- Job: close the opening through which a drive wheel's top enters a robot's electrical bay. Wet grit must stay out, and cables must stay off the tyre.
- Opening: 160 x 60 mm in a 6 mm steel platform, the long side along the direction of travel.
- Wheel: 200 mm in diameter, 50 mm wide, centred in the opening. Its top stands 5 mm above the platform's top and can rise another 15 mm.
- It may be welded to the platform, and is never removed.
- Floors are washed wet.
- Quantity: 400 a year.

With the wheel fully up, its top is 20 mm above the platform. A hood 32 mm high in 2 mm sheet has its ceiling at 30 mm, which leaves 10 mm for grit stuck to the tyre.

It is cut flat from DC01 and folded down on four sides. That needs no press tool, which 400 a year would not pay for. Below the bends the corners are cut to meet with a 0.6 mm gap. In the top 5 mm, where the bends run out, each corner has a notch about 5 mm wide. The gaps are welded shut and the notches filled with weld, since an open corner would let spray through.

The long walls stand on the platform 1 mm outside the opening, so they take nothing from the tyre's 5 mm side gap. The end walls have tabs 55 mm long that drop into the opening's ends and centre the hood lengthways for welding. It is painted with the frame.

The model, in OpenSCAD:

```openscad
// Wheel arch.

$fn = 96;

SHEET = 2;
BEND_R = 2;
WHEEL_WINDOW = [160, 60];
ARCH_H = 32;
ARCH_GAP = 0.6;
TAB_H = 3;
TAB_LEAD = 1;
TAB_PLAY = 0.2;
TAB_L = 55;

x = (WHEEL_WINDOW[0] - TAB_PLAY - SHEET) / 2;
y = WHEEL_WINDOW[1] / 2 + 1 + SHEET / 2;
top = ARCH_H - SHEET / 2;
bend = BEND_R + SHEET / 2;

module rounded(half, h, r) {
    offset(r = r) square([2 * (half - r), 2 * (h - r)], center = true);
}

// The section of a bent sheet: two walls and a roof, with its middle at half and top.
module section(half) {
    intersection() {
        difference() {
            rounded(half + SHEET / 2, top + SHEET / 2, BEND_R + SHEET);
            rounded(half - SHEET / 2, top - SHEET / 2, BEND_R);
        }
        translate([-half - SHEET, 0]) square([2 * (half + SHEET), top + SHEET]);
    }
}

// A tab under a plate's foot, with its root sunk into the plate.
module tab() {
    polygon([
        [-TAB_L / 2, SHEET],
        [-TAB_L / 2, -(TAB_H - TAB_LEAD)],
        [-TAB_L / 2 + TAB_LEAD, -TAB_H],
        [TAB_L / 2 - TAB_LEAD, -TAB_H],
        [TAB_L / 2, -(TAB_H - TAB_LEAD)],
        [TAB_L / 2, SHEET]
    ]);
}

module wall(length, width, h) {
    translate([-length / 2, -width / 2, 0]) cube([length, width, h]);
}

// A hood that shuts the tyre out of the electrical bay. Its ends reach into the
// platform's window, and its corners are welded shut.
module wheel_arch() {
    rotate([90, 0, 90])
        linear_extrude(2 * (x - bend - ARCH_GAP), center = true) section(y);
    rotate([90, 0, 0])
        linear_extrude(2 * (y - bend - ARCH_GAP), center = true) section(x);

    for (s = [1, -1]) {
        // below the bends each wall widens to close the corners
        translate([0, s * y, 0])
            wall(2 * x + SHEET, SHEET, top - bend - 1);
        translate([s * x, 0, 0])
            wall(SHEET, 2 * (y - SHEET / 2 - ARCH_GAP), top - bend - 1);

        translate([s * x, 0, 0]) rotate([90, 0, 90])
            linear_extrude(SHEET, center = true) tab();
    }
}

wheel_arch();
```
